A sealed encoder rides on the end of a servo motor's shaft, on its own bearings. Its body must not turn, yet it has to follow the shaft's small movements sideways and endways. Heights are from the encoder's front face, positive toward the motor.
- Encoder body: 35 mm across, 23 long, 45 g. The front face has two M3 threads on a 29 mm circle, above and below the axis. A 12 mm shaft turns in its middle.
- Motor shield: a flat face at +4, with two M3 threads on a 58 mm circle, left and right. The screws go in from behind.
- A round cover leaves 68 mm across at that face.
- Any twist of the body is read as shaft angle. Its twisting resonance should be above 800 Hz.
- Dry, warm, 3000 rpm at most; 20,000 motors a year, one in each.

A rigid bracket would force the encoder's bearings against the shaft's, so the tether is a spring: 0.4 mm stainless 301 strip, stamped and folded in one piece.

A flat ring lies round the body, 4 mm behind its face, with a 36.5 mm hole that leaves 0.75 mm all round. Two upright leaves join it to the shield, left and right. Two more, crosswise, join it to the encoder's face. Each pair bends easily in one direction across the shaft, so together they let the body follow sideways.

In twist the leaves are loaded along their width, where they are stiff. They are therefore wide, 16 mm, and short, about 8 and 4 mm high. I estimate a resonance near 1000 Hz, still to be tested.

The shield feet end 3.5 mm beyond their screws. Their corners lie within 67 mm, inside the cover. Bends have an inside radius of 1.6 mm, four times the thickness.

The part in CadQuery (millimetres):

```python
"""Encoder tether. A ring round the encoder, with two leaves to the shield and two, crosswise, to the encoder's face.

It keeps the encoder from turning, and lets it follow the shaft sideways and endways.
Here z = 0 is the ring's rear side, 4 behind the encoder's face; z points to the motor and y is up.
The constants named ..._Z are heights from the motor's mounting face, at its other end."""

import math
import cadquery as cq

CLEARANCE = {3: 3.4, 4: 4.5, 5: 5.5, 6: 6.6}
ENCODER_SEAT_Z = -124
ENCODER_PCD = 58
ENCODER_Z = -128
ENCODER_FACE_PCD = 29
TETHER_T, TETHER_R = 0.4, 1.6
TETHER_Z, TETHER_SPAN, TETHER_HOLE_D = -132, 49, 36.5  # its ring; the span is over the leaves, which are short and wide to be stiff in torsion
LEAF_W, LEAF_END = 16, 3.5  # width, and foot beyond the screw


def polar(radius, angle):
    return radius * math.cos(math.radians(angle)), radius * math.sin(math.radians(angle))


def turned_by(point, angle):
    c, s = polar(1, angle)
    return point[0] * c - point[1] * s, point[0] * s + point[1] * c


def tether_arms():
    """Each pair of leaves: its angle, the height of its feet's underside over the ring's, and the radius of their screws and of their ends."""
    shield, face = ENCODER_PCD / 2, ENCODER_FACE_PCD / 2
    return (0, ENCODER_SEAT_Z - TETHER_T - TETHER_Z, shield, shield + LEAF_END), (90, ENCODER_Z - TETHER_Z, face, face - LEAF_END)


TETHER_FLAT = TETHER_SPAN / 2 - TETHER_T - TETHER_R  # from the axis to where a leaf leaves the ring


def tether_ring():
    side = [(TETHER_FLAT, -LEAF_W / 2), (TETHER_FLAT, LEAF_W / 2), (TETHER_FLAT - 1, LEAF_W / 2 + 6), (LEAF_W / 2 + 6, TETHER_FLAT - 1)]
    return [turned_by(p, 90 * k) for k in range(4) for p in side]


leaf, t, tight, wide = TETHER_SPAN / 2, TETHER_T, TETHER_R, TETHER_R + TETHER_T


def tether_leaf(z, screw_r, end):
    """A leaf on the +x side, with its foot turned outward or inward to the end's radius."""
    section = (
        cq.Workplane("XZ")
        .moveTo(TETHER_FLAT - 1, 0)
        .lineTo(leaf - wide, 0)
        .tangentArcPoint((leaf, wide), relative=False)
    )
    if end > leaf:
        section = (
            section.lineTo(leaf, z - tight)
            .tangentArcPoint((leaf + tight, z), relative=False)
            .lineTo(end, z)
            .lineTo(end, z + t)
            .lineTo(leaf - t + wide, z + t)
            .tangentArcPoint((leaf - t, z + t - wide), relative=False)
        )
    else:
        section = (
            section.lineTo(leaf, z + t - wide)
            .tangentArcPoint((leaf - wide, z + t), relative=False)
            .lineTo(end, z + t)
            .lineTo(end, z)
            .lineTo(leaf - t - tight, z)
            .tangentArcPoint((leaf - t, z - tight), relative=False)
        )
    strip = (
        section.lineTo(leaf - t, t + tight)
        .tangentArcPoint((leaf - t - tight, t), relative=False)
        .lineTo(TETHER_FLAT - 1, t)
        .close()
        .extrude(LEAF_W / 2, both=True)
    )
    screw = cq.Workplane("XY", origin=(screw_r, 0, z)).circle(CLEARANCE[3] / 2).extrude(2 * t, both=True)
    return strip.cut(screw)


tether = (
    cq.Workplane("XY")
    .polyline(tether_ring())
    .close()
    .moveTo(0, 0)
    .circle(TETHER_HOLE_D / 2)
    .extrude(t)
    .edges("|Z")
    .filter(lambda e: math.hypot(e.Center().x, e.Center().y) > TETHER_SPAN / 2)  # the corners between the leaves
    .fillet(4)
)
for angle, z, screw_r, end in tether_arms():
    arm = tether_leaf(z, screw_r, end)
    for turn in (angle, angle + 180):
        tether = tether.union(arm.rotate((0, 0, 0), (0, 0, 1), turn))

result = tether
```
